Front end of a 60 mm square servo motor. It bolts to the machine and carries the front bearing and shaft seal. Datum: mounting face; distances run rearward.

- Machine: pilot 50 h7, 3 mm proud; four M4 screws on a 70 mm circle, on the diagonals. Nothing else may stand above the face.
- Motor frame: front face at 7.5 mm, with a 57 mm bore 3 mm deep; O-ring 55 × 1; four M3 threads at 31 mm radius, at 58° and every 90° on.
- Bearing: 35 × 11 mm, rear face at 15.7 mm, free to slide. A wave washer ahead of it needs 1.5 mm.
- Seal: 28 × 5 mm, inside the pilot. Shaft: 14 mm, then 15 mm.
- The windings and their insulation begin at 15.5 mm; within 20.5 mm radius, at 16.7 mm.
- Loads: 310 N radial at the bearing, 70 N from the washer, 3.8 N m.
- Dust and water jets outside.
- 50,000 a year.

Seal, washer and bearing have to fit one behind the other between the pilot's face and the windings. I leave a 1 mm web between the seal's seat and the washer's; it carries only the 70 N preload in running.

With bosses, ribs and pockets at 50,000 a year, this is a die casting in A380. Pilot, spigot and both seats are turned. The metal is cored out to within 3 mm of the mounting face, which leaves 6 mm where the pilot stands, and eight 2.5 mm ribs join the bearing boss to the rim.

The M3 heads sink into pockets 3.3 mm deep, so a 3 mm head lies 0.3 mm below the face. A closed pocket would leave a skin of about 0.5 mm at the edge, so each one opens to the side, with 3° of draft for the die.

The rear spigot is 56.97 mm, with a 55.5 mm groove. In the 57 mm bore this squeezes the 1 mm O-ring by 25 %.

The part in FreeCAD (millimetres):

```python
"""Flange. z = 0 is the mounting face and z runs forward, so distances rearward are negative here."""

import math
import FreeCAD as App
import Part
from FreeCAD import Vector

BODY = 60
FLUTE, FLUTE_R, LOBE_R = 19.8, 5.5, 2.5  # corner flutes that clear the mounting screws
LOBE_CIRCLE_R = 31  # radius of the M3 screws; every other lobe carries one
TIE_ANGLE = 58
SPIGOT_D, SPIGOT_L, SPIGOT_PLAY = 57, 2.8, 0.03
RING_GROOVE_D, RING_GROOVE_W, RING_GROOVE_AT = 55.5, 1.3, 0.2  # in the spigot; the frame's bore squeezes the O-ring by 25 %
LEAD_IN = 0.3
CAST_STOCK, CAST_FILLET, CAST_DRAFT, CORE_DRAFT = 0.5, 0.6, 1, 3
SHUT_OFF_DRAFT = 3  # on the screw pockets, which are open to the side, where one half of the die shuts on the other
M3_CLEAR = 3.4
X_FRAME = -7.5
PILOT_D, PILOT_H = 49.99, 3
MOUNT_CIRCLE_D, MOUNT_HOLE_D = 70, 4.5
EAR_T, EAR_R = 6.5, 4.5
POCKET_W, POCKET_DEPTH = 6.5, 3.3
SEAL_D = 28
SEAL_LEAD_IN = 0.5
X_SEAL = -2.2
FLANGE_HOLE_D = 23
FLANGE_BOSS_D, X_FLANGE_BOSS, FLANGE_RIM_D, X_FLANGE_WEB = 41, -15, 52, -3
FLANGE_RIBS, FLANGE_RIB_W = 8, 2.5
FRONT_BEARING = (15, 35, 11, 21.4)  # 6202
X_FRONT_BEARING = -15.7
WAVE_ROOM = 1.5
X_WAVE = X_FRONT_BEARING + FRONT_BEARING[2]


def slope(angle):
    return math.tan(math.radians(angle))


def polar(r, angle):
    return r * math.cos(math.radians(angle)), r * math.sin(math.radians(angle))


def ring_of(r, count, first=0):
    return [polar(r, first + k * 360 / count) for k in range(count)]


TIE_HOLES = ring_of(LOBE_CIRCLE_R, 4, TIE_ANGLE)
MOUNT_HOLES = ring_of(MOUNT_CIRCLE_D / 2, 4, 45)


def turned(profile):
    """The solid of a closed (radius, z) profile about z."""
    points = [Vector(r, 0, z) for r, z in profile]
    face = Part.Face(Part.makePolygon(points + points[:1]))
    return face.revolve(Vector(0, 0, 0), Vector(0, 0, 1), 360)


def bored(profile):
    """The room inside an open (radius, z) profile."""
    return turned([(0, profile[0][1]), *profile, (0, profile[-1][1])])


def outline(section, z, inset=0.0):
    """The edges of a section at height z. A section is a counterclockwise loop of arcs
    (centre, radius, first angle, last angle), joined by straight lines where they do not meet."""
    arcs = []
    for centre, r, first, last in section:
        r += -inset if last > first else inset  # hollow arcs run clockwise and grow
        arcs.append([centre + Vector(*polar(r, a), z) for a in (first, (first + last) / 2, last)])
    edges = []
    for k, points in enumerate(arcs):
        edges.append(Part.Arc(*points).toShape())
        following = arcs[(k + 1) % len(arcs)][0]
        if points[2].distanceToPoint(following) > 1e-6:
            edges.append(Part.makeLine(points[2], following))
    return edges


def end_edges(solid, z):
    return [e for e in solid.Edges if all(abs(v.Z - z) < 1e-5 for v in e.Vertexes)]


def drafted(section, z0, z1, angle, edge=0.0, lead=0.0):
    """A section carried from z0 to z1, narrowing by the draft angle, with an edge radius at z1.
    With a lead, the same walls begin that far ahead of z0."""
    way = math.copysign(1, z1 - z0)
    start = outline(section, z0 - way * lead, -lead * slope(angle))
    end = outline(section, z1, abs(z1 - z0) * slope(angle))
    faces = [Part.Face(Part.Wire(start)), Part.Face(Part.Wire(end))]
    for a, b in zip(start, end):
        a0, b0 = a.valueAt(a.FirstParameter), b.valueAt(b.FirstParameter)
        if isinstance(a.Curve, Part.Circle):
            sweep = math.degrees(a.LastParameter - a.FirstParameter)
            faces.append(Part.makeLine(a0, b0).revolve(a.Curve.Center, a.Curve.Axis, sweep))
        else:
            a1, b1 = a.valueAt(a.LastParameter), b.valueAt(b.LastParameter)
            faces.append(Part.Face(Part.makePolygon([a0, a1, b1, b0, a0])))
    prism = Part.Solid(Part.Shell(faces))
    if edge:
        prism = prism.makeFillet(edge, end_edges(prism, z1))
    return prism


def core_pin(d, z0, z1, angle, edge=0.0):
    """A round pin or boss of diameter d at z0, narrowing toward z1, with an edge radius there."""
    length = abs(z1 - z0)
    pin = Part.makeCone(d / 2, d / 2 - length * slope(angle), length, Vector(0, 0, z0), Vector(0, 0, math.copysign(1, z1 - z0)))
    if edge:
        pin = pin.makeFillet(edge, end_edges(pin, z1))
    return pin


def plate_section():
    """The square with rounded corners that carries the mounting holes."""
    corners = ring_of(math.sqrt(2) * (BODY / 2 - EAR_R), 4, 45)
    return [(Vector(*at), EAR_R, 90 * k, 90 * k + 90) for k, at in enumerate(corners)]


def body_section():
    """The square with four fluted corners that the flange shares with the frame."""
    far_lobe, near_lobe, flute = BODY / 2 - LOBE_R, FLUTE - LOBE_R, FLUTE + FLUTE_R
    section = []
    for turn in (0, 90, 180, 270):
        around = App.Rotation(Vector(0, 0, 1), turn)
        section += [
            (around.multVec(Vector(far_lobe, near_lobe, 0)), LOBE_R, turn, turn + 90),
            (around.multVec(Vector(flute, flute, 0)), FLUTE_R, turn + 270, turn + 180),
            (around.multVec(Vector(near_lobe, far_lobe, 0)), LOBE_R, turn, turn + 90),
        ]
    return section


def open_slot(width, at, angle, reach=12):
    """A slot with its round end about a point, running out in one direction."""
    near = Vector(*at)
    far_end = near + Vector(*polar(reach, angle))
    return [(near, width / 2, angle + 90, angle + 270), (far_end, width / 2, angle - 90, angle + 90)]


SPIGOT_R = (SPIGOT_D - SPIGOT_PLAY) / 2
X_SPIGOT = X_FRAME - SPIGOT_L
RING_AT = RING_GROOVE_AT + RING_GROOVE_W / 2
FLANGE_FACE = [(PILOT_D / 2 - LEAD_IN, PILOT_H), (PILOT_D / 2, PILOT_H - LEAD_IN), (PILOT_D / 2, 0)]
FLANGE_SEAL_SEAT = [(SEAL_D / 2 + SEAL_LEAD_IN, PILOT_H), (SEAL_D / 2, PILOT_H - SEAL_LEAD_IN), (SEAL_D / 2, X_SEAL), (FLANGE_HOLE_D / 2, X_SEAL)]
FLANGE_SPIGOT = [(SPIGOT_R - LEAD_IN, X_SPIGOT), (SPIGOT_R, X_SPIGOT + LEAD_IN), (SPIGOT_R, X_FRAME)]
FLANGE_BEARING_SEAT = [(FRONT_BEARING[1] / 2 + 2 * LEAD_IN, X_FLANGE_BOSS), (FRONT_BEARING[1] / 2, X_FLANGE_BOSS + 2 * LEAD_IN),
                       (FRONT_BEARING[1] / 2, X_WAVE + WAVE_ROOM), (FLANGE_HOLE_D / 2, X_WAVE + WAVE_ROOM)]


def ring_groove(middle):
    """The O-ring's groove in a spigot."""
    base = Vector(0, 0, middle - RING_GROOVE_W / 2)
    outer = Part.makeCylinder((SPIGOT_D + 1) / 2, RING_GROOVE_W, base)
    return outer.cut(Part.makeCylinder(RING_GROOVE_D / 2, RING_GROOVE_W, base))


def flange_pockets():
    """What is cored out between the bearing boss, the rim and the ribs."""
    pitch, corner = 360 / FLANGE_RIBS, 1.5
    outer, inner = FLANGE_RIM_D / 2, FLANGE_BOSS_D / 2 + 0.5
    # the corners' centres, by radius and by angle from the rib
    r_out, r_in = outer - corner, inner + corner
    a_out = math.degrees(math.asin((FLANGE_RIB_W / 2 + corner) / r_out))
    a_in = math.degrees(math.asin((FLANGE_RIB_W / 2 + corner) / r_in))
    middle = Vector(0, 0, 0)
    section = [
        (middle, outer, a_out, pitch - a_out),
        (Vector(*polar(r_out, pitch - a_out)), corner, pitch - a_out, pitch + 90),
        (Vector(*polar(r_in, pitch - a_in)), corner, pitch + 90, pitch - a_in + 180),
        (middle, inner, pitch - a_in, a_in),
        (Vector(*polar(r_in, a_in)), corner, a_in + 180, 270),
        (Vector(*polar(r_out, a_out)), corner, 270, 360 + a_out),
    ]
    pocket = drafted(section, X_FRAME, X_FLANGE_WEB, CORE_DRAFT, CAST_FILLET, CAST_STOCK)
    return [pocket.rotated(middle, Vector(0, 0, 1), k * pitch) for k in range(FLANGE_RIBS)]


def screw_pockets():
    """Room for the heads of the flange's screws, each open to one side, in pinwheel order."""
    return [drafted(open_slot(POCKET_W, at, 90 + 90 * k, POCKET_W), CAST_STOCK, -POCKET_DEPTH, SHUT_OFF_DRAFT) for k, at in enumerate(TIE_HOLES)]


def flange_casting():
    """The flange as it leaves the die, with stock on the faces that are turned."""
    s = CAST_STOCK
    casting = drafted(plate_section(), s, -EAR_T, CAST_DRAFT)
    casting = casting.fuse(drafted(body_section(), s, X_FRAME - s, CAST_DRAFT)).removeSplitter()
    casting = casting.fuse(core_pin(PILOT_D + 2 * s, s, PILOT_H + s, CORE_DRAFT))
    casting = casting.fuse(core_pin(SPIGOT_D + 2 * s, X_FRAME - s, X_SPIGOT - s, CORE_DRAFT)).removeSplitter()
    casting = casting.cut(core_pin(FLANGE_RIM_D + 1, X_SPIGOT - s, X_FRAME, CORE_DRAFT))
    # the boss is rooted in the web and has its diameter at X_FRAME
    casting = casting.fuse(core_pin(FLANGE_BOSS_D + 2 * s * slope(2), X_FRAME + s, X_FLANGE_BOSS - s, 2)).removeSplitter()
    casting = casting.cut(flange_pockets())
    web_front, web_rear, hole = X_SEAL + s, X_WAVE + WAVE_ROOM - s, FLANGE_HOLE_D / 2 - s
    casting = casting.cut(core_pin(SEAL_D - 1.2 * s, PILOT_H + s, web_front, CORE_DRAFT, CAST_FILLET))
    casting = casting.cut(core_pin(FRONT_BEARING[1] - 1.2 * s, X_FLANGE_BOSS - s, web_rear, 2, CAST_FILLET))
    casting = casting.cut(core_pin(2 * hole, web_rear, web_front, 5))
    for pocket in screw_pockets():
        casting = casting.cut(pocket)
    return casting.removeSplitter()


far, boss = BODY, FLANGE_BOSS_D / 2 + 2
flange = flange_casting()
flange = flange.cut(turned([(0, PILOT_H), *FLANGE_FACE, (far, 0), (far, far), (0, far)]))
flange = flange.cut(turned([(0, X_FLANGE_BOSS), (boss, X_FLANGE_BOSS), (boss, X_SPIGOT), *FLANGE_SPIGOT, (far, X_FRAME), (far, -far), (0, -far)]))
flange = flange.cut(ring_groove(X_FRAME - RING_AT))
flange = flange.cut(bored(FLANGE_SEAL_SEAT + FLANGE_BEARING_SEAT[::-1]))
for x, y in MOUNT_HOLES:
    flange = flange.cut(Part.makeCylinder(MOUNT_HOLE_D / 2, 2 * far, Vector(x, y, -far)))
for x, y in TIE_HOLES:
    flange = flange.cut(Part.makeCylinder(M3_CLEAR / 2, 2 * far, Vector(x, y, -far)))

result = flange.removeSplitter()
Part.show(result)
```
